This part is the main passage of a coolant header: it carries 34.5 l/min of 25% propylene glycol in water, at no more than 2 m/s, and holds every other piece. Measured from the header's inlet face, bought 316L weld ferrules end at 21.5 mm and start again at 198.5 mm; they are stocked for 25.4 and 38.1 mm tube, both with a 1.6 mm wall. Three branch sockets, 22 mm outside and 19.5 mm inside at the foot, stand in one row at 51, 95 and 139 mm, and their joints may leave no ledge in the coolant. The part sees 6 bar in use, 18 bar in test and up to 54 N m of bending at its inlet end. It should be as light as the flow allows, and 600 are needed a year.

The ferrules leave two sizes. A 25.4 x 1.6 mm tube has a 22.2 mm bore and runs at 1.49 m/s, within the limit. A 38.1 mm tube only adds weight.

The material is 316L, like the ferrules, so the butt welds join like to like with equal walls. In the plain wall, bending gives 54,000 / 670 mm³ = 81 MPa, against a yield of 170 MPa, and 18 bar gives a hoop stress of 1.8 × 22.2 / 3.2 = 12 MPa. The edges of the holes see more and need a test.

The tube is 177 mm long, sawn from stock, with square ends for the butt welds. Three round 19.5 mm holes are milled through one side only, at 51, 95 and 139 mm. They match the sockets' bore, so no ledge is left. All three are milled in one setting to keep the row straight.

The model, in CadQuery:

```python
"""Tube. Along x from the inlet face, branch holes toward +z."""

import cadquery as cq

LENGTH = 220  # face to face
TUBE_D = 25.4
WALL = 1.6
BORE_D = TUBE_D - 2 * WALL
FERRULE_L = 21.5
TUBE_L = LENGTH - 2 * FERRULE_L
BRANCHES, FIRST_BRANCH, PITCH = 3, 51, 44
BRANCH_X = [FIRST_BRANCH + i * PITCH for i in range(BRANCHES)]
BRANCH_D = 19.5  # the sockets' bore at the foot, and the holes under it

tube = (
    cq.Workplane("YZ")
    .workplane(offset=FERRULE_L)
    .circle(TUBE_D / 2)
    .circle(BORE_D / 2)
    .extrude(TUBE_L)
)
branch_holes = (
    cq.Workplane("XY")
    .pushPoints([(x, 0) for x in BRANCH_X])
    .circle(BRANCH_D / 2)
    .extrude(TUBE_D)
)

result = tube.cut(branch_holes)
```
